The lower arm of a take-out robot hangs from two guide blocks and carries a wrist. Heights are from the wrist's shoulder at the arm's lower end; the guide side is the right.

- Guide blocks at 1,170 and 1,330 mm, each 92 mm long, with M5 threads at 32 x 50 mm. Their screws must enter from inside or through the arm.
- Belt clamp on the front at 1,228 mm: two M6 and two 6 mm pins, 20.6 mm from the right face. It carries the arm's weight.
- Wrist, about 8.5 kg: a plug held by two M8 on each side, at 28 mm.
- Cables and hoses enter in front at 925 mm and run down inside. Motor leads leave on the left at 100 mm, two air lines at the back at 75 mm.
- Two vacuum gauges, 31 mm square, in front at 359 and 421 mm. Their panel has two M4, at 320 and 460 mm.
- Valves in front, on a base with four M6, 40 mm apart at 888 and 964 mm.
- A switch flag at the back: two M4 at 142.5 and 172.5 mm, 20.3 mm left of the middle.
- Oil tubes for the guide blocks leave on the right at 1,250 mm, through a 12.7 mm plate between arm and blocks.

Payload 20 kg, 280 mm below the shoulder and 217 mm forward. Braking reaches 15.5 m/s² fore and aft. Annual quantity 300.

Lines must run inside and the arm must be light and stiff, so it is a closed tube: 88 x 76 mm with 7 mm walls, 1,415 mm long and about 8 kg. The length covers the upper guide block.

Stiffness decides the section. With I = 1.75 x 10⁶ mm⁴, braking payload and wrist, 28.5 kg, at 15.5 m/s² sways the payload by about 442 x 1,450³/(3 x 69,000 x 1.75 x 10⁶) = 3.7 mm. It settles once braking ends; how fast is to be tested. At the main cable window payload and wrist cause about 21 MPa.

At 5.7 kg a metre, 300 arms use about 2.4 t of 6063-T6 a year, enough for a die of our own.

The 7 mm wall holds threads for clamp, valves and gauges without inserts. Opposite each guide screw, a 10.5 mm hole in the far wall lets screw and key through. The cable window is 52 x 34 mm and the lead hole 26 x 44 mm; all corners are rounded. Windows are routed, holes drilled in a jig; the clamp's two pin holes are then reamed to 6.03 mm.

The part in FreeCAD (millimetres):

```python
"""The lower arm, or second stage.

Heights such as ARM_Z count from 420 mm below the wrist's shoulder; the finished part has z = 0 at the shoulder.
"""

import FreeCAD as App
import Part
from FreeCAD import Vector

CLEARANCE = {3: 3.4, 4: 4.5, 5: 5.5, 6: 6.6, 8: 9, 10: 11, 12: 13.5, 16: 17.5}
LEAD_IN = 0.5
PIN_D = 6
DOWEL_FIT = 0.03
GUIDE_TOP, GUIDE_ALONG, GUIDE_ACROSS = 30, 50, 32
STAGE_X = -100
ARM_BLOCK_Z = (1590, 1750)
BLOCK_PLATE_T = 12.7
ARM_OIL_HOLE = 18
BLOCK_PLATE_Z = sum(ARM_BLOCK_Z) / 2
ARM_W, ARM_D, ARM_WALL, ARM_Z = 88, 76, 7, (420, 1835)
ARM_FACE = STAGE_X - GUIDE_TOP - BLOCK_PLATE_T
ARM_X, ARM_L = ARM_FACE - ARM_W / 2, ARM_Z[1] - ARM_Z[0]
BELT_X = (STAGE_X + ARM_FACE) / 2
ARM_CLAMP_Z = 1648
VALVE_BASE_Z, WINDOW_Z, WINDOW = (1292, 1470), 1345, (52, 34)
ARM_FLAG_AT = (-193, 577.5)
PANEL_Z = 810
GAUGE_PITCH = 62
GAUGE_BODY = 31
LEAD_HOLE_Z = 520
LEAD_HOLE = (26, 44)
AIR_PORT_Z = 495
WAYS = {"+x": Vector(1, 0, 0), "-x": Vector(-1, 0, 0), "+y": Vector(0, 1, 0), "-y": Vector(0, -1, 0)}


def facing(way, points):
    """Places on the arm's face that looks that way; points give x or y from the arm's axis, and the height."""
    if way[1] == "x":
        return [WAYS[way] * (ARM_W / 2) + Vector(0, y, z - ARM_Z[0]) for y, z in points]
    return [WAYS[way] * (ARM_D / 2) + Vector(x, 0, z - ARM_Z[0]) for x, z in points]


def grid(across, up, at=(0, 0)):
    return [(at[0] + i * across / 2, at[1] + j * up / 2) for i in (-1, 1) for j in (-1, 1)]


# Screw places, as (x or y, height)
CLAMP_X = BELT_X - 42 - ARM_X
FLAG_X = ARM_FLAG_AT[0] - 14 - ARM_X
CLAMP_PINS = facing("-y", [(CLAMP_X, ARM_CLAMP_Z + z) for z in (-8, 8)])
ARM_BLOCK_SCREWS = [p for z in ARM_BLOCK_Z for p in grid(GUIDE_ACROSS, GUIDE_ALONG, (0, z))]
CLAMP_FOOT_SCREWS = [(CLAMP_X, ARM_CLAMP_Z + z) for z in (-20, 20)]
VALVE_BASE_SCREWS = [(x, VALVE_BASE_Z[0] + z) for x in (-20, 20) for z in (16, 92)]
PANEL_SCREWS = [(0, PANEL_Z + z) for z in (-70, 70)]
ARM_FLAG_SCREWS = [(FLAG_X, ARM_FLAG_AT[1] + z) for z in (-15, 15)]
PLUG_SCREWS = [(y, ARM_Z[0] + 28) for y in (-22, 22)]


def bore(way, points, d):
    """Holes of diameter d through the wall that looks that way."""
    out = WAYS[way]
    return [Part.makeCylinder(d / 2, ARM_WALL + 1, p + out * 0.5, out * -1) for p in facing(way, points)]


def rounded_box(size, centre, axis, radius):
    """A box with its four edges along the axis rounded."""
    box = Part.makeBox(size.x, size.y, size.z, centre - size * 0.5)
    edges = [e for e in box.Edges if abs(e.tangentAt(e.FirstParameter).dot(axis)) > 0.99]
    return box.makeFillet(radius, edges)


def window(way, at, size, radius):
    """A rounded opening through the wall that looks that way."""
    out = WAYS[way]
    deep = ARM_WALL + 1
    centre = facing(way, [at])[0] - out * (ARM_WALL / 2)
    box = Vector(deep, size[0], size[1]) if way[1] == "x" else Vector(size[0], deep, size[1])
    return rounded_box(box, centre, out, radius)


Z = Vector(0, 0, 1)

# The second stage's extrusion: outline and void
middle = Vector(0, 0, ARM_L / 2)
skin = rounded_box(Vector(ARM_W, ARM_D, ARM_L), middle, Z, 4)
void = rounded_box(Vector(ARM_W - 2 * ARM_WALL, ARM_D - 2 * ARM_WALL, ARM_L + 20), middle, Z, 3)
tube = skin.cut(void)

openings = [window("-y", (0, WINDOW_Z), WINDOW, 8)]
for side in (-1, 1):
    openings.append(window("-y", (0, PANEL_Z + side * GAUGE_PITCH / 2), (GAUGE_BODY + 4, GAUGE_BODY + 4), 6))
openings.append(window("-x", (0, LEAD_HOLE_Z), LEAD_HOLE, 10))
tube = tube.cut(openings)

holes = bore("+x", ARM_BLOCK_SCREWS, CLEARANCE[5])
holes += bore("-x", ARM_BLOCK_SCREWS, 10.5)  # screws and key pass the far wall
for way in ("-x", "+x"):
    holes += bore(way, PLUG_SCREWS, CLEARANCE[8])
holes += bore("+x", [(0, BLOCK_PLATE_Z)], ARM_OIL_HOLE)
holes += bore("-y", CLAMP_FOOT_SCREWS, 6)
holes += bore("-y", VALVE_BASE_SCREWS, 6)
holes += bore("-y", PANEL_SCREWS, 4)
holes += bore("+y", ARM_FLAG_SCREWS, 4)
holes += bore("+y", [(x, AIR_PORT_Z) for x in (-20, 20)], 12)
tube = tube.cut(holes)

# Pin bores, with their lead-in
pin_r = (PIN_D + DOWEL_FIT) / 2
for p in CLAMP_PINS:
    tube = tube.cut(Part.makeCylinder(pin_r, ARM_WALL + 1, p - WAYS["+y"] * 0.5, WAYS["+y"]))
    tube = tube.cut(Part.makeCone(pin_r + LEAD_IN, pin_r, LEAD_IN, p, WAYS["+y"]))

result = tube
Part.show(result)
```
